- Back wall of an open slot across a robot's nose, in which a laser scanner hangs. It closes the body behind the scanner.
- Datum: drive axle's middle on the floor, x forward, y left, z up.
- Shell: 1.5 mm steel, outer faces at y ±320, cut away forward of x = 77 between z = 98 and 228. The wall continues its surface on both flanks.
- Slot roof: underside at z = 228, joined to the wall.
- Scanner: axis at x = 403, y = 0; its base reaches back to x = 356.5. At least 240 degrees of view must stay open.
- Plastic nose below: top at z = 156, falling at 45 degrees on the flanks, on a line through y ±317 at z = 98. It runs in under the wall and needs 2.5 mm of play.
- In public reach, so no sharp corners; 200 a year.

A straight wall across the body at x = 350 would leave the scanner only about 200 degrees. So the wall runs back from a blunt tip at 50 degrees on each side. The view then ends where it grazes the rounded entries, and about 264 degrees stay open. The tip stands 6.5 mm behind the scanner's base.

The wall is one strip of 1.5 mm steel, the shell's own thickness, laser-cut and rolled: 75 mm radius at the entries and 25 mm at the tip. Each entry ends in a short flat, level with the shell's flank, so the weld can be ground flush and disappears under the common white powder coat.

The lower edge is cut to follow the nose. It rides 2.5 mm above its top, slopes down with its flanks and flattens out towards the shell. The plastic can therefore move without touching the steel.

The part in CadQuery (millimetres):

```python
"""Slot wall. The blunt V behind the lidar. Its lower edge rides clear over the nose's flanks and plateau. Here z = 0 lies 98 above the floor."""

import math
import cadquery as cq

UP = (0, 0, 1)
half_width = 320
roll_flat = 3  # from the shell's cut edge to the entry radius
chin_z = 98
plateau_z = 156
roof_z = 228
skin_t = 1.5
weld_gap = 0.2
slot_x, slot_tip_x, slot_angle, slot_entry_r, slot_tip_r = 77, 350, 50, 75, 25
wall_over = 2.5


def slot_line(back=0):
    """The corners of the slot's back wall from the left flank to the tip, so far behind its face."""
    turn = math.radians(slot_angle)
    flank = (slot_x + roll_flat + (slot_entry_r - back) * math.tan(turn / 2), half_width - back)
    return [flank, (slot_tip_x - back, flank[1] - (slot_tip_x - back - flank[0]) * math.tan(turn))]


def behind_slot(back):
    """The left half of the plan of all that lies more than so far behind the slot's back wall."""
    flank, tip = slot_line(back)
    turn = math.radians(slot_angle)
    entry = (slot_entry_r - back) * math.tan(turn / 2)  # from the corner to the ends of its radius
    nose = (slot_tip_r - back) * math.tan((math.pi / 2 - turn) / 2)
    return (
        cq.Workplane("XY")
        .moveTo(slot_x + weld_gap, 0)
        .lineTo(slot_x + weld_gap, flank[1])
        .lineTo(flank[0] - entry, flank[1])
        .tangentArcPoint((flank[0] + entry * math.cos(turn), flank[1] - entry * math.sin(turn)), relative=False)
        .lineTo(tip[0] - nose * math.cos(turn), tip[1] + nose * math.sin(turn))
        .tangentArcPoint((tip[0], tip[1] - nose), relative=False)
        .lineTo(tip[0], 0)
        .close()
    )


turn, over = math.radians(slot_angle), wall_over
start = cq.Vector(slot_x + roll_flat, half_width - slot_entry_r, 0)  # axis of the entry radius
along = cq.Vector(math.cos(turn), -math.sin(turn), 0)
rise = lambda a: (slot_entry_r * math.sin(a - turn), slot_entry_r - (slot_entry_r - skin_t) * math.cos(a) + over / 2)
top = plateau_z - chin_z + over
crest = ((top - rise(turn)[1]) / math.sin(turn), top)
foot = (-slot_entry_r, rise(0)[1])
height = roof_z - chin_z - weld_gap

below = (
    cq.Workplane(cq.Plane(start, along, along.cross(cq.Vector(*UP))))
    .moveTo(*rise(0))
    .threePointArc(rise(turn / 2), rise(turn))
    .lineTo(*crest)
    .lineTo(2 * half_width, top)
    .lineTo(2 * half_width, -1)
    .lineTo(foot[0], -1)
    .lineTo(*foot)
    .close()
    .extrude(half_width, both=True)
)
wall = (
    behind_slot(0)
    .extrude(height)
    .cut(behind_slot(skin_t).extrude(height))
    .cut(below)
    .mirror("XZ", union=True)
)

result = wall
```
